Where a drone's leg meets the frame, the bracket above is hollow. Its floor is 6 mm thick over a pocket 48 mm long, with solid walls at both ends. We want a part between leg and bracket that strengthens this floor and passes load to the walls.

Datum is the leg's centre on the bracket's underside, x along the aircraft. The underside is flat and spans x = -227 to 36 and y = -30 to 20; the stretch under the pocket and its two walls begins at x = -32. The pocket lies from x = -22 to 26. The leg's two M6 screws pass at (-6.5, 6.5) and (6.5, -6.5). Threads for M5 screws are ready in the walls at (-27, -3) and (31, -3). The leg's screws have 14 mm left for this part and their thread in the leg.

Landing pushes up with 740 N and sideways with 500 N. 600 a year; left and right corners should share one part.

The floor needs help across the pocket, so this is a flat strap from wall to wall. An M5 screw ties it to the solid wall at each end, and the leg's M6 screws clamp it against the floor in between. Sideways load then reaches the walls through the plate as well as through the floor.

I laser-cut it from 2.28 mm 6061-T6, tumble it to take off the sharp edges, and anodise it. At that thickness the M6 screws keep 11.7 mm of thread in the leg, almost two diameters. A thicker plate would take from it.

The outline is 70 x 50 mm with 3 mm corners, so it covers the underside below the pocket and its walls and reaches 1 mm past them at each end. At x = 36 that is also 1 mm past the bracket. It has no countersinks or bends. Turned over, the same plate fits the opposite corner. The holes are plain clearance holes of 6.6 and 5.5 mm.

The part in build123d (millimetres):

```python
"""Leg plate. x and y count from the aircraft's middle: the leg's centre, the brief's datum, is at (349, 195). z = 0 is the middle of the plate's thickness."""

from build123d import *

BEAM_Y = 165
BRACKET_X, BRACKET_W = (122, 385), 50
LEG_BOX_X = (317, 327, 375)  # the closed end of a bracket: outside, and its pocket
BRACKET_DECK_X, BRACKET_DECK_Y = (128, 195, 260, 322, 380), 192
LEG_X, LEG_Y, LEG_SCREW = 349, 195, 6.5  # where a leg meets its bracket
LEG_PLATE_T = 2.28
CLEAR = {3: 3.4, 4: 4.5, 5: 5.5, 6: 6.6, 8: 9}
LEG_SCREWS = [(LEG_X + s * LEG_SCREW, LEG_Y - s * LEG_SCREW) for s in (-1, 1)]
LEG_PLATE_SCREWS = [(x, BRACKET_DECK_Y) for x in BRACKET_DECK_X[-2:]]

start, end = LEG_BOX_X[0] - 1, BRACKET_X[1] + 1
with BuildPart() as plate:
    with BuildSketch():
        with Locations(((start + end) / 2, BEAM_Y + BRACKET_W / 2)):
            RectangleRounded(end - start, BRACKET_W, 3)
        with Locations(*LEG_SCREWS):
            Circle(CLEAR[6] / 2, mode=Mode.SUBTRACT)
        with Locations(*LEG_PLATE_SCREWS):
            Circle(CLEAR[5] / 2, mode=Mode.SUBTRACT)
    extrude(amount=LEG_PLATE_T / 2, both=True)

result = plate.part
```
